A 40 mm axial fan cools the forearm of a prosthetic hand. Thin pull lines cross above its inlet, and fingers come near it during service. We need something over the inlet that keeps both out of the blades.

Datum: the fan's axis and inlet face.
- Fan: 40 × 40 mm, corners 3.5 mm; four 3.4 mm holes on a 32 mm square, for 2.9 mm screws whose heads are 2.4 mm high.
- Inlet 38 mm across; the hub is 18 mm across and lies 0.8 mm below the face.
- The lines, 0.3 mm thick, pass about 5 mm above the face at the screws, and 2.9 mm above it at the middle of one side. Part and screw heads stay below that.
- At least 80 % of the ring between hub and rim stays open, and no gap there is wider than 6 mm.
- The air comes in at room temperature. A slack line or a fingertip is the only load.

Quantity: 20 a year.

The outline repeats the fan's, 40 × 40 mm with 3.5 mm corners, so the fan's own four screws hold it through 3.4 mm holes. The opening is the full 38 mm of the inlet.

Two rings, at radii of 7 and 13 mm, and two diagonal bars cross it. The outer ring splits the blades' path into gaps of at most 5.5 mm. The inner one lies over the hub, where it costs no air and keeps a slack line off the turning centre. The diagonals run into the corners, where the frame is widest; at mid-side it is only 1 mm.

All bars are 1 mm wide and 2.5 mm deep, so they are stiff against a push and block little. Between hub and rim they cover 118 of 880 mm², which leaves 87 % open. At the middle of the side that leaves 0.4 mm under the lines, and with the screw heads the stack is 4.9 mm high, just under them too. It is flat and prints in resin without support.

The model, in CadQuery:

```python
"""Fan guard."""

import cadquery as cq

FAN_SCREW = (2.9, 2.4, 3.4)
FAN = 40
FAN_HOLES = 32
GUARD_THICK, GUARD_BAR, GUARD_RINGS = 2.5, 1, (7, 13)  # keeps fingers and slack tendons out of the fan


def make_fan_guard():
    guard = (
        cq.Workplane("XY")
        .rect(FAN, FAN)
        .extrude(GUARD_THICK)
        .edges("|Z")
        .fillet(3.5)
        .faces(">Z")
        .workplane()
        .hole(FAN - 2)
    )
    for radius in GUARD_RINGS[::-1]:
        ring = (
            cq.Workplane("XY")
            .circle(radius + GUARD_BAR / 2)
            .circle(radius - GUARD_BAR / 2)
            .extrude(GUARD_THICK)
        )
        guard = guard.union(ring)
    for angle in (-45, 45):
        bar = (
            cq.Workplane("XY")
            .rect(FAN, GUARD_BAR)
            .extrude(GUARD_THICK)
            .rotate((0, 0, 0), (0, 0, 1), angle)
        )
        guard = guard.union(bar)
    screws = (
        cq.Workplane("XY")
        .rarray(FAN_HOLES, FAN_HOLES, 2, 2)
        .circle(FAN_SCREW[2] / 2)
        .extrude(GUARD_THICK)
    )
    return guard.cut(screws)


result = make_fan_guard()
```
